A clamp for brick layers has two jaws, each a steel bar 110 mm deep and 15 mm thick that hangs from three levers. All six levers are to be the same piece, 180 a year. From the hinge axis, the bar's top edge lies 25 mm below and its inner face 8 mm outward. The hinge pin is 20 mm thick and held by lugs 24 mm apart. On the middle lever, an air cylinder pushes outward, 8 degrees upward, with 7.4 kN on a second 20 mm pin, 78 mm above the hinge, through a clevis with a 20.6 mm gap. The bar then presses inward, 110 mm below the hinge. Outer levers may touch a stop screw at their upper end when the jaw is fully open. The jaw swings from 7.5 degrees in to 22 degrees out, every 15 seconds, in dust and without greasing.

The clevis gap sets the thickness, so I laser-cut the lever from 20 mm S235.

Its lower end is a fork with a 15.3 mm slot that straddles the bar. One leg reaches 50 mm down the inside and the other 35 mm down the outside. The bar is thus located before welding, and the welds lie on both of its faces.

The cylinder's moment is 7.3 x 78 = 570 N m. The lever is about 60 mm wide at the hinge, where the bore takes material away, and 40 mm at the upper eye. Stress at the hinge and in the necks above and below it stays at about 65 MPa or less. The outline's inside corners there have a radius of 20 mm, because the load repeats millions of times. The two corners at the head of the slot have no room for that. Left sharp, they could start a crack, because the inner leg begins there with about 65 MPa, counted with the hinge's full moment (570 N m / 31.5 mm = 18 kN on 14 x 20 mm). So each corner is a round relief of 3 mm radius, cut 3 mm up into the lever and 0.5 mm into the leg. The bar keeps its square edges and seats on the 4.3 mm between the reliefs.

Both bores are 24 mm for self-lubricating bushes; on the outer levers the upper one stays empty. They are reamed after the three levers are welded to their bar, so the hinges line up.

The part in OpenSCAD (millimetres):

```openscad
// Jaw lever. Its origin lies on the hinge.

$fn = 96;
eps = 0.01;

CUT_PLAY = 0.6;
JAW = [110, 15, 860];
JAW_X = 408;
JAW_TOP = 1310;
HINGE_X = 385;
HINGE_Z = 1335;
LEVER_ARM = 78;
LEVER_T = 20;
LEVER_W = 56;
LEVER_EYE = 40;
LEVER_FILLET = 20;
LEVER_TAIL = [10, 50];  // they straddle the jaw
LEVER_TOE = [17, 35];
SLOT_RELIEF_D = 6;      // they round the slot's corners, clear of the jaw's square edges
SLOT_RELIEF_IN = 2.5;
LEVER_BUSH_D = 24;

foot = JAW_TOP - HINGE_Z;
wide = LEVER_W / 2;
slim = LEVER_EYE / 2;
inner = JAW_X - JAW[1] - HINGE_X;
outer = JAW_X + CUT_PLAY / 2 - HINGE_X;
tail_w = LEVER_TAIL[0];
tail_l = LEVER_TAIL[1];
toe_w = LEVER_TOE[0];
toe_l = LEVER_TOE[1];

function unit(v) = v / norm(v);

// Arc that rounds the inner corner b between a and c, on a counterclockwise outline
function inner_fillet(a, b, c, r, steps = 24) =
    let (
        u = unit(a - b),
        v = unit(c - b),
        half = acos(u * v) / 2,
        centre = b + unit(u + v) * r / sin(half),
        start = b + u * r / tan(half) - centre,
        from = atan2(start[1], start[0]),
        sweep = 180 - 2 * half
    )
    [for (i = [0:steps])
        let (angle = from - sweep * i / steps)
        centre + r * [cos(angle), sin(angle)]];

module holes(points, d) {
    for (p = points)
        translate([p[0], p[1], -LEVER_T / 2 - eps])
            cylinder(d = d, h = LEVER_T + 2 * eps);
}

module outline() {
    polygon(concat(
        inner_fillet([-wide, foot / 2], [inner - tail_w, foot], [inner - tail_w, foot - tail_l], LEVER_FILLET),
        [
            [inner - tail_w, foot - tail_l],
            [inner, foot - tail_l],
            [inner, foot],
            [outer, foot],
            [outer, foot - toe_l],
            [outer + tail_w, foot - toe_l],
            [outer + toe_w, foot],
            [wide, wide / 2]
        ],
        inner_fillet([wide, wide / 2], [slim, wide], [slim, LEVER_ARM], LEVER_FILLET),
        [[slim, LEVER_ARM], [-slim, LEVER_ARM]],
        inner_fillet([-slim, LEVER_ARM], [-slim, wide], [-wide, wide / 2], LEVER_FILLET),
        [[-wide, wide / 2], [-wide, foot / 2]]
    ));
}

difference() {
    linear_extrude(height = LEVER_T, center = true) {
        outline();
        translate([0, LEVER_ARM])
            circle(r = slim);
    }
    holes([[0, 0], [0, LEVER_ARM]], LEVER_BUSH_D);
    holes([[inner + SLOT_RELIEF_IN, foot], [outer - SLOT_RELIEF_IN, foot]], SLOT_RELIEF_D);
}
```
